The upper arm of a 150 kg robot, from shoulder to elbow. Datum: the shoulder reducer's output face, on its axis; "out" is away from it.

- Shoulder: 272 mm pilot; nine M16 screws on a 224 mm circle, entering through the reducer.
- Elbow: axis 1,250 mm up, face 23 mm out; 200 mm pilot; eighteen M12 screws on a 166 mm circle, which must enter from the outer side.
- A counterbalance eye, 42 mm wide with a 25 mm pin, sits 205 mm behind the shoulder axis and 73 mm out. It pulls up to 41 kN.
- End stops: buffers meet the column's lugs at 268 mm radius, 38° either side of the arm's line. A lug 200 mm below the elbow meets the forearm's buffers.
- A cable conduit is clamped outside at heights of 170 and 1,030 mm.
- Zero position: arm upright, forearm square to it. Two 10 mm gauge pins then go in from outside: one through the arm and across the eye's slot into the column, 249 mm behind the shoulder axis and 26 mm below it; one into the forearm, 120 mm in front of the elbow axis and 130 mm below it. The eye's 38 mm shank then points to the rear, 4° below level.
- Elbow load: 4.5 kN and 3.2 kNm.
- 10 a year.

At the waist, 620 mm below the elbow, the bending is 3.2 + 4.5 × 0.62 = 6 kNm. A hollow section of about 290 × 147 mm with 15 mm walls sees only some 7 MPa, so stiffness matters more than strength. Ductile iron is stiff and casts well into one piece with hubs, ear, stop pads and clamp pads. A weldment would need each of these jigged and joined.

The arm is cast lying flat round one core, with 15 to 16 mm main walls. Both joint faces look the same way, so one set-up cuts them parallel.

The shoulder has blind M16 threads. The elbow is a 23 mm web with plain holes in an open recess, so its screws go in from outside. The ear is slotted 46 mm wide and holds the pin on both sides of the eye. In double shear 41 kN gives the pin 42 MPa. An arc braces the two buffer pads against each other.

The hole for the shoulder's gauge pin lies 30 mm below the shoulder axis, not at the brief's 26 mm. There the pin would run 22.9 mm from the axis of the eye's shank, and their radii need 19 + 5 = 24 mm, so it couldn't go in. The 4 mm leave a gap of 2.9 mm. The column's designer is asked to move the column's hole down by the same 4 mm, since the pin enters it only in line with the arm's hole. The column's wire feeder stands across this hole, some 15 mm outside the arm, so it must come off before the pin goes in.

The model, in build123d:

```python
"""Link arm. The origin is on the shoulder's axis, z runs up the arm, and out is -y: the brief's datum face lies at y = -155."""

import math
from collections import namedtuple
from functools import cache
from build123d import *

LINK = 1250
MILLED = 0.1                                    # more play for a spigot whose seat is too wide for the boring head
PITCH = {3: 0.5, 4: 0.7, 5: 0.8, 6: 1, 8: 1.25, 10: 1.5, 12: 1.75, 16: 2, 20: 2.5, 24: 3}
CLEAR = {3: 3.4, 4: 4.5, 5: 5.5, 6: 6.6, 8: 9, 10: 11, 12: 13.5, 16: 17.5, 20: 22, 24: 25}
ZERO_PIN = 10


def ring(across, count, first=0):
    """Points on a bolt circle."""
    return [polar(across / 2, first + 360 * k / count) for k in range(count)]


def polar(radius, angle):
    return radius * math.cos(math.radians(angle)), radius * math.sin(math.radians(angle))


def grid(xs, ys):
    return [(x, y) for x in xs for y in ys]


def both(size):
    return -size, size


Reducer = namedtuple("Reducer", "name case rim flange back front out circle count screw carrier out_circle out_screw sun bore ratio kg")
A2 = Reducer("A2", 350, 410, 32, 70, 78, 90, 380, 16, 12, 272, 224, 16, 48, 0, 241, 88)
A3 = Reducer("A3", 256, 300, 22, 48, 56, 66, 278, 12, 10, 200, 166, 12, 28, 0, 221, 36)
A5 = Reducer("A5", 134, 160, 10, 0, 48, 54, 147, 16, 6, 104, 84, 10, 15, 0, 105, 5)
A6 = A5._replace(name="A6", back=20, front=28, out=34, count=12, out_circle=62, out_screw=8, ratio=81)
POST_SPREAD = 13                                # degrees from a carrier post's middle to its screws
A2_CASE_Y = -65
A2_BUFFER_R, A2_BUFFER_ANGLES, A2_LUG_ANGLES = 268, (52, 128), (-42, 186)       # where the column's lugs stand on the link when they meet a buffer; the lugs
BUFFER_H = 30
STOP_PAD = (56, 44)
LUG_W = 44
BUFFER_DOWN = 26
A2_PAD_Y = -86
A2_ZERO, A3_ZERO = polar(250, A2_LUG_ANGLES[1]), (120, -130)                    # link upright, forearm square to it
ZERO_DOWN = 4                                   # the shoulder's zero hole lies so far below A2_ZERO, to clear the eye's shank
EAR_X = -205
EAR_PIN_D = 25
EYE_W = 42
LINK_PARTING = -236
LINK_ROWS = [(-215, -215, 215, -318, -162, 5), (20, -210, 215, -322, -160, 5), (280, -152, 188, -322, -160, 5), (630, -136, 154, -312, -165, 5),
             (1000, -134, 136, -298, -174, 5), (1235, -162, 162, -288, -178, 5), (1412, -162, 162, -288, -178, 5)]
LINK_ROOM_ROWS = [(10, -110, 170, -296, -182, 4), (140, -135, 186, -305, -176, 5), (280, -136, 172, -306, -176, 5), (630, -121, 139, -297, -180, 5),
                  (1000, -119, 121, -283, -189, 5), (1175, -70, 70, -268, -200, 4)]
EAR_ROWS = [(-70, -70, 70, -328, -166, 4), (15, -70, 70, -328, -166, 4), (150, -56, 66, -314, -170, 4), (300, -40, 40, -285, -195, 3)]
EAR_ANGLE, HUB_R, HEAD_R = 35, 215, 162
WEB_Y, SCOOP, SCOOP_R, HEAD_RECESS_D = -205, (35, -195), 270, 250
A2_FACE_Y, PILOT_DEEP = A2_CASE_Y - A2.out, 6
CLAMP_PADS = [(170, -326), (1030, -302)]        # z, face
LINK_BOSSES = [(x, z, y) for x in (-62, 72) for z, y in ((490, -323), (640, -318))]
CLAMP_SCREWS = grid(both(52), [0])
A3_BUFFER_R = 200
A3_CASE_Y = -112
A3_FACE_Y = A3_CASE_Y - A3.out
WAYS = {"+x": (1, 0, 0), "-x": (-1, 0, 0), "+y": (0, 1, 0), "-y": (0, -1, 0), "+z": (0, 0, 1), "-z": (0, 0, -1)}


def facing(way, x=0, y=0, z=0, turn=0):
    """The plane through x, y, z that looks that way, turned about its normal."""
    across = Vector((0, 1, 0) if "x" in way else (1, 0, 0)).rotate(Axis((0, 0, 0), WAYS[way]), turn)
    return Plane((x, y, z), x_dir=across, z_dir=WAYS[way])


Bore = namedtuple("Bore", "name plane d depth over rough lead at", defaults=(0, 0, 0, 0, [(0, 0)]))
Flat = namedtuple("Flat", "name plane length width radius over at", defaults=([(0, 0)],))
Drilled = namedtuple("Drilled", "name plane at d depth")
Reamed = namedtuple("Reamed", "name plane at d depth")
Tapped = namedtuple("Tapped", "name plane at d depth fine", defaults=(0,))      # fine: the pitch, where it isn't the coarse one
DRILL_POINT, TAP_RUNOUT = 140, 3                # degrees; pitches drilled past a thread


def turned(profile):
    """The solid that (radius, z) points sweep about z."""
    with BuildPart() as solid:
        with BuildSketch(Plane.XZ):
            with BuildLine():
                Polyline(*[p for p, before in zip(profile, profile[-1:] + profile[:-1]) if p != before], close=True)
            make_face()
        revolve(axis=Axis.Z)
    return solid.part


def pitch_of(cut):
    return cut.fine or PITCH[cut.d]


def drill_point(d):
    return d / 2 / math.tan(math.radians(DRILL_POINT / 2))


def cutter(cut):
    """What one machined feature takes away."""
    if isinstance(cut, Flat):
        with BuildPart() as flat:
            with BuildSketch():
                if 2 * cut.radius < cut.width:
                    RectangleRounded(cut.length, cut.width, cut.radius)
                else:
                    SlotOverall(cut.length, cut.width)
            extrude(amount=cut.over)
        return flat.part
    r = cut.d / 2
    if isinstance(cut, Bore):
        return turned([(0, -cut.depth), (r, -cut.depth), (r, -cut.lead), (r + cut.lead, 0), (r + cut.lead, cut.over), (0, cut.over)])
    if isinstance(cut, Tapped):
        core, end = cut.d - pitch_of(cut), cut.depth + TAP_RUNOUT * pitch_of(cut)
        return turned([(0, -end - drill_point(core)), (core / 2, -end), (core / 2, -cut.depth), (r, -cut.depth), (r, 0), (0, 0)])
    return turned([(0, -cut.depth - drill_point(cut.d)), (r, -cut.depth), (r, 0), (0, 0)])


def machine(cuts):
    """Cuts the features into the part that is being built."""
    for cut in cuts:
        tool = cutter(cut)
        add([cut.plane * Pos(*at) * tool for at in cut.at], mode=Mode.SUBTRACT)


def boss(plane, d, height, draft=2):
    """A cast boss that is d across at the plane, and widens down to its root."""
    return plane * Rot(0, 0, 50) * turned([(0, 0), (d / 2, 0), (d / 2 + height * math.tan(math.radians(draft)), -height), (0, -height)])


def pad(plane, length, width, radius, height, draft=2):
    """The same with a rounded rectangle for its face."""
    grow = height * math.tan(math.radians(draft))
    with BuildPart() as solid:
        with BuildSketch(plane):
            RectangleRounded(length, width, radius)
        with BuildSketch(plane.offset(-height)):
            RectangleRounded(length + 2 * grow, width + 2 * grow, radius + grow)
        loft(ruled=True)
    return solid.part


def section(x, y0, y1, z0, z1, fullness, parting, slope):
    """A casting's outline across X: fullness 2 is an ellipse, 5 nearly square; both halves lean in from the parting."""
    middle, handle, edges = (y0 + y1) / 2, (2 ** (-1 / fullness) - 0.5) / 0.375, []
    for y, z, way in ((y1, z1, 1), (y0, z1, -1), (y0, z0, 1), (y1, z0, -1)):
        lean = math.copysign(min(slope * abs(z - parting) * min(fullness - 2, 1), 0.5 * abs(y - middle)), y - middle)
        poles = [(x, y, parting), (x, y - lean * handle, parting + (z - parting) * handle), (x, middle + (y - lean - middle) * handle, z), (x, middle, z)]
        edges.append(Edge.make_bezier(*poles[::way]))
    return Wire(edges)


def barrel(row, depth, parting):
    """Rows that close an end as a barrel about Z."""
    x, y0, y1, z0, z1, fullness = row
    middle, rows = (y0 + y1) / 2, []
    for wide in (0.12, 0.2, 0.3, 0.4, 0.5, 0.6, 0.7, 0.8, 0.87, 0.93, 0.97, 0.99, 1):
        high = 1 - (1 - wide) ** 4
        rows.append((x + depth * (1 - math.sqrt(1 - wide ** 2)), middle + (y0 - middle) * wide, middle + (y1 - middle) * wide,
                     parting + (z0 - parting) * high, parting + (z1 - parting) * high, fullness))
    return rows


def evenly(rows, count):
    """Rows at even steps, on curves through the given ones that never overshoot them."""
    steps = [math.hypot(b[0] - a[0], max(abs(v - u) for u, v in zip(a[1:5], b[1:5]))) for a, b in zip(rows, rows[1:])]
    rates = [[(v - u) / h for u, v in zip(a, b)] for a, b, h in zip(rows, rows[1:], steps)]
    slopes = [rates[0], *([2 * p * q / (p + q) if p * q > 0 else 0 for p, q in zip(a, b)] for a, b in zip(rates, rates[1:])), rates[-1]]
    for i in range(count):
        s, k = i * sum(steps) / (count - 1), 0
        while k < len(steps) - 1 and s > steps[k]:
            s, k = s - steps[k], k + 1
        t, h = s / steps[k], steps[k]
        yield [(1 + 2 * t) * (1 - t) ** 2 * a + t * (1 - t) ** 2 * h * p + t * t * (3 - 2 * t) * b + t * t * (t - 1) * h * q
               for a, b, p, q in zip(rows[k], rows[k + 1], slopes[k], slopes[k + 1])]


def sculpted(rows, at, parting=0, start=0, end=0, count=16, draft=3):
    """A smooth solid along the X of a plane; start and end are the radii of barrel ends."""
    first = barrel(rows[0], start, parting) if start else rows[:1]
    last = barrel(rows[-1], -end, parting)[::-1] if end else rows[-1:]
    rows, wires = list(evenly(first + rows[1:-1] + last, count)), []
    for k, row in enumerate(rows):
        a, b = rows[max(k - 1, 0)], rows[min(k + 1, count - 1)]
        steep = min(math.hypot(1, max(abs(b[1] - a[1]), abs(b[2] - a[2])) / (b[0] - a[0])), 4)
        wires.append(at * section(*row, parting, math.tan(math.radians(draft)) * steep))
    return Solid.make_loft(wires)


def carrier_screws(reducer):
    if reducer is A3:
        return ring(reducer.out_circle, 18)
    if reducer is A6:
        return ring(reducer.out_circle, 12)[1:]
    spread = both(POST_SPREAD) if reducer.carrier < 150 else (-POST_SPREAD - 2, 0, POST_SPREAD + 2)
    return [polar(reducer.out_circle / 2, post + side) for post in (60, 180, 300) for side in spread]


def stop_pads(plane, radius, angles):
    """The tops of two cast pads, back to back between the angles, and the seat that each turns to the lug: its buffer is only pressed."""
    tops = [plane.location * Rot(0, 0, angle) * Pos(radius, side * (LUG_W / 2 + BUFFER_H + STOP_PAD[1] / 2 + 2)) for angle, side in zip(sorted(angles), (1, -1))]
    seats = [top * Pos(0, -side * STOP_PAD[1] / 2) * Rot(side * 88, 0, 0) * Pos(0, -side * BUFFER_DOWN) for top, side in zip(tops, (1, -1))]
    return [Plane(top) for top in tops], [Plane(seat) for seat in seats]


def stop_rib(plane, tops, height):
    """The two pads with the arc that braces them against each other."""
    a, b = (plane.to_local_coords(top.origin) for top in tops)
    with BuildPart() as rib:
        with BuildSketch(Plane(plane.origin, x_dir=tops[0].origin - plane.origin, z_dir=(tops[0].origin - plane.origin).cross(plane.z_dir))):
            Polygon((a.length + 10, -6), (a.length - 10, -6), (a.length - 14, 6 - height), (a.length + 14, 6 - height), align=None)
        revolve(axis=Axis(plane.origin, plane.z_dir), revolution_arc=a.get_angle(b))
        add([pad(top, *STOP_PAD, 5, height) for top in tops])
    return rib.part


STOCK = 4                                       # on cast faces that are machined
ALONG_LINK = Plane(origin=(0, 0, 0), x_dir=(0, 0, 1), z_dir=(0, 1, 0))
HUB_FACE, HEAD_FACE = facing("+y", y=A2_FACE_Y + PILOT_DEEP), facing("+y", y=A3_FACE_Y + PILOT_DEEP, z=LINK)
HEAD_WEB, EAR_FACE = facing("-y", y=WEB_Y + STOCK, z=LINK), facing("-y", EAR_X, -322)
EAR_LOCK = facing("-x", EAR_X, -285)
A2_STOP, A3_LUG = facing("+y", y=A2_PAD_Y), facing("+y", y=-120, z=LINK - A3_BUFFER_R)
A2_PADS, A2_BUFFERS = stop_pads(A2_STOP, A2_BUFFER_R, [-angle for angle in A2_BUFFER_ANGLES])


@cache
def link_skin():
    with BuildPart() as skin:
        add(sculpted(LINK_ROWS, ALONG_LINK, LINK_PARTING, HUB_R, HEAD_R, count=40))
        add(Pos(EAR_X, 0, 0) * Rot(0, EAR_ANGLE, 0) * sculpted(EAR_ROWS, ALONG_LINK, LINK_PARTING, start=70, count=24))
        add(boss(HUB_FACE.offset(STOCK), A2.carrier + 40, 40, 8))
        add(boss(HEAD_FACE.offset(STOCK), A3.carrier + 30, 30, 8))
        add(stop_rib(A2_STOP, A2_PADS, 110))
        add(pad(A3_LUG, LUG_W, 56, 6, 66))
        for z, y in CLAMP_PADS:
            add(pad(facing("-y", y=y - STOCK, z=z), 130, 44, 12, 18, 10))
        for x, z, y in LINK_BOSSES:
            add(boss(facing("-y", x, y, z), 26, 19, 15))
    return skin.part


@cache
def link_core():
    """The hollow, the scoop over the shoulder hub, the slot for the rod end and the recess in the head."""
    with BuildPart() as core:
        add(sculpted(LINK_ROOM_ROWS, ALONG_LINK, LINK_PARTING - 4, count=20))
        for z, d in ((0, A2.carrier + 10), (LINK, HEAD_RECESS_D + 20)):
            add(boss(facing("-y", y=WEB_Y, z=z), d, 40, 30), mode=Mode.SUBTRACT)
        with BuildSketch(facing("-y", y=WEB_Y)):
            with Locations(SCOOP):
                Circle(SCOOP_R)
            with Locations((0, LINK)):
                Circle(HEAD_RECESS_D / 2)
        extrude(amount=150, taper=-2)
        with BuildSketch(facing("-y", y=WEB_Y)) as slot:
            Polygon((EAR_X - 140, -100), (EAR_X + 55, -100), (EAR_X + 55, 30), (EAR_X - 40, 200), (EAR_X - 140, 200), align=None)
            fillet(slot.vertices(), 30)
        extrude(amount=EYE_W + 4)
    return core.part


LINK_CUTS = [
    Drilled("tooling holes", facing("-y", y=WEB_Y), [polar(185, angle) for angle in (-30, -90, -150)], 9, 60),
    *[Drilled("tooling holes", facing(way, y=y), [(x, side * z) for x, z, _ in LINK_BOSSES], 6, 36) for way, y, side in (("-y", -325, 1), ("+y", -160, -1))],
    Bore("hub face", HUB_FACE, A2.carrier + 56, over=STOCK + 2),
    Bore("A2 pilot", HUB_FACE, A2.carrier + MILLED, PILOT_DEEP, lead=1),
    Tapped("A2 screws", HUB_FACE.offset(-PILOT_DEEP), carrier_screws(A2), A2.out_screw, 32),
    *[Tapped("buffer screws", seat, [(0, 0)], 10, 23) for seat in A2_BUFFERS],
    *[Reamed("zero holes", facing(way, A2_ZERO[0], y, A2_ZERO[1] - ZERO_DOWN), [(0, 0)], ZERO_PIN, depth) for way, y, depth in (("-y", -330, 84), ("+y", -164, 46))],
    Reamed("zero holes", facing("-y", y=-290, z=LINK), [A3_ZERO], ZERO_PIN, 112),
    Bore("head face", HEAD_FACE, A3.carrier + 46, over=STOCK + 1),
    Bore("A3 pilot", HEAD_FACE, A3.carrier + MILLED, PILOT_DEEP, lead=1),
    Drilled("A3 screws", HEAD_FACE.offset(-PILOT_DEEP), carrier_screws(A3), CLEAR[A3.out_screw], 29),
    Bore("A3 screw seats", HEAD_WEB, A3.out_circle + 30, over=STOCK + 1),
    Bore("ear face", EAR_FACE, 50, over=8),
    Reamed("ear pin seat", EAR_FACE, [(0, 0)], EAR_PIN_D, 162),
    Drilled("pin's set screw", EAR_LOCK.offset(74), [(0, 0)], CLEAR[10], 40),
    Tapped("pin's set screw", EAR_LOCK.offset(34), [(0, 0)], 10, 26),
    *[Flat("clamp pad", facing("-y", y=y, z=z), 150, 64, 10, STOCK + 1) for z, y in CLAMP_PADS],
    *[Tapped("clamp screws", facing("-y", y=y, z=z), CLAMP_SCREWS, 8, 26) for z, y in CLAMP_PADS],
    *[Tapped("accessory thread", facing("-y", y=y), [(x, z)], 8, 10) for x, z, y in LINK_BOSSES]]


@cache
def make_link_arm():
    with BuildPart() as link:
        add(link_skin())
        add(link_core(), mode=Mode.SUBTRACT)
        machine(LINK_CUTS)
    return link.part


result = make_link_arm()
```
